- Ends a long drive tube, and lets the shaft be opened there to pass a new drive belt.
- Datum: the tube's end face.
- Tube: steel, 12.65 mm outside. A 3 mm spring pin crosses it 8 mm from its end; the joint is also bonded.
- Beyond a 6 mm gap stands the next shaft, an 8 mm hexagon.
- A loose sleeve, 30 mm long with an 8 mm hexagon bore, bridges the gap and laps this piece by 12 mm. An M3 bolt, 5 mm from this piece's free end, keeps it in place.
- With the bolt out, the sleeve must slide back until the gap is clear.
- Torque: 15 N m at full power, 26 N m at most, at 2,500 rpm.
- Room: 20 mm in diameter.
- Five a year.

The sleeve has to park somewhere, and that sets the stem's length. A 32 mm hexagon stem takes the whole 30 mm sleeve and leaves the gap open.

The stem is 7.9 mm across flats, so the sleeve slides on it. At 26 N m it sees about 26,000 / (0.188 x 7.9³) = 280 MPa of shear. That rules out aluminium or mild steel; 42CrMo4 yields in shear at roughly 430 MPa. The 3.1 mm bolt hole lies inside the lap, where part of the torque has already passed to the sleeve.

At the other end a 17 mm body has a 12.7 mm socket, 16 mm deep, with a small lead-in. The play of 0.05 mm suits the adhesive. The pin hole is reamed right across at mid-depth. The pin's two shear planes carry 26 / 0.01265 = 2.1 kN each. Four millimetres of solid metal separate socket and stem.

Socket and stem are turned from bar, then the flats are milled on a 9 mm blank, which just trims the hexagon's corners.

The model, in FreeCAD:

```python
"""Shaft end. The tube's end face, the datum, lies at z = 14; the tube runs toward +z and the stem toward -z."""

import math

import FreeCAD as App
import Part
from FreeCAD import Vector

X, Y, Z = Vector(1, 0, 0), Vector(0, 1, 0), Vector(0, 0, 1)
EDGE, LEAD_IN = 0.3, 0.4  # chamfers on turned ends and bores, and on milled seats
SLIP = 0.05  # play of a slip or bonded fit

R1212 = (12.7, 19.05, 4)
HEX_AF = 8
HEX_BLANK = 9
DRIVE_STOCK = R1212[0]
COUPLING_D, COUPLING_HEX, COUPLING_L, COUPLING_PIN = 17, 14, 30, 22
STEM_L = 32
STEM_ROOT = 10
STEM_END = STEM_ROOT - STEM_L
SLIDING_BOLT = STEM_END + 5


def drilled(at, along, d, depth):
    return Part.makeCylinder(d / 2, depth, at, along)


def seat(at, along, d, depth):
    lead_in = Part.makeCone(d / 2 + LEAD_IN, d / 2, LEAD_IN, at, along)
    return [Part.makeCylinder(d / 2, depth, at, along), lead_in]


def turn(points):
    section = Part.Face(Part.makePolygon([Vector(r, 0, z) for r, z in points + points[:1]]))
    return section.revolve(Vector(0, 0, 0), Z, 360)


def hexagon_end(start, end):
    corner = (HEX_AF - 2 * SLIP) / 2 / math.cos(math.radians(30))
    angles = [math.radians(60 * k) for k in range(6)]
    points = [Vector(corner * math.cos(a), corner * math.sin(a), start) for a in angles]
    hexagon = Part.Face(Part.makePolygon(points + points[:1])).extrude(Z * (end - start))
    return Part.makeCylinder(HEX_BLANK, end - start, Vector(0, 0, start)).cut(hexagon)


SHAFT_END = [
    (0, STEM_END),
    (HEX_BLANK / 2 - EDGE, STEM_END),
    (HEX_BLANK / 2, STEM_END + EDGE),
    (HEX_BLANK / 2, STEM_ROOT),
    (COUPLING_D / 2 - EDGE, STEM_ROOT),
    (COUPLING_D / 2, STEM_ROOT + EDGE),
    (COUPLING_D / 2, COUPLING_L - EDGE),
    (COUPLING_D / 2 - EDGE, COUPLING_L),
    (0, COUPLING_L),
]

part = turn(SHAFT_END)
for tool in seat(Vector(0, 0, COUPLING_L), -Z, DRIVE_STOCK, COUPLING_L - COUPLING_HEX):
    part = part.cut(tool)
part = part.cut(hexagon_end(STEM_END, STEM_ROOT))
part = part.cut(drilled(Vector(COUPLING_D, 0, COUPLING_PIN), -X, 3, 2 * COUPLING_D))
part = part.cut(drilled(Vector(0, HEX_AF, SLIDING_BOLT), -Y, 3.1, 2 * HEX_AF))

result = part.removeSplitter()
Part.show(result)
```
